This part closes the front end of a sheet-steel hood over a robot's electrics, and must be removable from the hood. The hood's shell is 1.5 mm thick. From its lower outer corner under the level part of the roof, it is 301 mm long and 255 mm high; the roof is level for 197 mm, then slopes to 137 mm above the base. The shell has no wall on the datum side: a separate fixed wall stands there, with a lip reaching 10 mm in under the roof. The roof has two 4.5 mm holes, 18 and 114 mm along and 11 mm behind the front edge. A base plate behind the lower rim has M4 threads at 15 and 268 mm along, 5.5 mm up. The part must be earthed through the hood; 300 are made a year.

Laid over the shell's end, the panel would show every error of the bends as an uneven edge. I set it inside the shell instead, with an even 0.5 mm seam along the slope and the far side. That makes it 299 mm long, cut from 1.5 mm DC01.

It needs a hold on the roof, so one flange, 18 mm deep, is bent back under it. The two roof screws go through roof and flange into nuts. The faces there are left bare of paint, so these screws also earth the panel.

The flange begins 11 mm from the datum corner, 1 mm past the fixed wall's lip, and ends 2 mm before the slope. The hood can therefore be lifted without catching the wall. Beside the flange the panel's top edge stays 3.5 mm under the roof, which leaves room for the bend. Two 4.5 mm holes at the lower rim take the screws into the base plate.

The part in CadQuery (millimetres):

```python
"""Housing front. The hood's lower corner, from which the brief measures, lies at x = 104, z = 519; the panel's outer face lies on y = 0."""

import cadquery as cq

CLEAR = {3: 3.4, 4: 4.5, 5: 5.5, 6: 6.6, 8: 9, 10: 11}
FOOT_T = 20
SIDE_H = 327
TOP_T = 20
BEAM_H = 100
BEAM_SEAT = 2
BEAM_Z = FOOT_T + SIDE_H + TOP_T - BEAM_SEAT
BEAM_TOP = BEAM_Z + BEAM_H
RAIL_20 = dict(w=20, h=17.5, waist=14.6, hole=6, head=9.5, sink=8.5, top=30, gap=4.6, wide=44, screw=5)
RAIL_SEAT = 2
RAIL_Z = BEAM_TOP - RAIL_SEAT
THIN = 1.5
RISER = (70, 44, 24)
PLATE_T = 15
PLATE_Z = RAIL_Z + RAIL_20["top"] + RISER[2]
HOUSING_X0 = 104
HOUSING_X1 = 405
HOUSING_Y0 = -75
HOUSING_Z0 = 519
HOUSING_Z1 = 774
SLOPE_X, SLOPE_Z = 301, 656
END_SCREWS_X = (119, 372)
FRONT_SEAM, FRONT_FLANGE, ROOF_SCREWS_X, ROOF_SCREW_Y = 0.5, 18, (122, 218), -64
WALL_LIP = 10

SLOPE_DOWN = cq.Vector(HOUSING_X1 - SLOPE_X, 0, SLOPE_Z - HOUSING_Z1).normalized()
SLOPE_OUT = cq.Vector(-SLOPE_DOWN.z, 0, SLOPE_DOWN.x)
HOUSING_SCREW_Z = PLATE_Z + PLATE_T / 2

inset, top = THIN + FRONT_SEAM, HOUSING_Z1 - THIN
x1, shoulder = HOUSING_X1 - inset, top - 2 * THIN - FRONT_SEAM
slope = lambda run: cq.Vector(SLOPE_X, 0, HOUSING_Z1) - SLOPE_OUT * inset + SLOPE_DOWN * run
knee, ridge = slope((x1 - slope(0).x) / SLOPE_DOWN.x), slope((shoulder - slope(0).z) / SLOPE_DOWN.z)
first, last = HOUSING_X0 + WALL_LIP + 1, SLOPE_X - 2

panel = (
    cq.Workplane("XZ")
    .polyline([(HOUSING_X0, HOUSING_Z0), (x1, HOUSING_Z0), (x1, knee.z), (ridge.x, shoulder), (HOUSING_X0, shoulder)])
    .close()
    .extrude(-THIN)
)
flange = (
    cq.Workplane("YZ", origin=(first, 0, 0))
    .moveTo(FRONT_FLANGE, top)
    .lineTo(2 * THIN, top)
    .tangentArcPoint((0, top - 2 * THIN), relative=False)
    .lineTo(0, shoulder)
    .lineTo(THIN, shoulder)
    .lineTo(THIN, top - 2 * THIN)
    .tangentArcPoint((2 * THIN, top - THIN), relative=False)
    .lineTo(FRONT_FLANGE, top - THIN)
    .close()
    .extrude(last - first)
)
end_screws = (
    cq.Workplane("XZ")
    .pushPoints([(x, HOUSING_SCREW_Z) for x in END_SCREWS_X])
    .circle(CLEAR[4] / 2)
    .extrude(-THIN)
)
roof_screws = (
    cq.Workplane("XY", origin=(0, 0, top))
    .pushPoints([(x, ROOF_SCREW_Y - HOUSING_Y0) for x in ROOF_SCREWS_X])
    .circle(CLEAR[4] / 2)
    .extrude(-THIN)
)

result = panel.union(flange).cut(end_screws).cut(roof_screws)
```
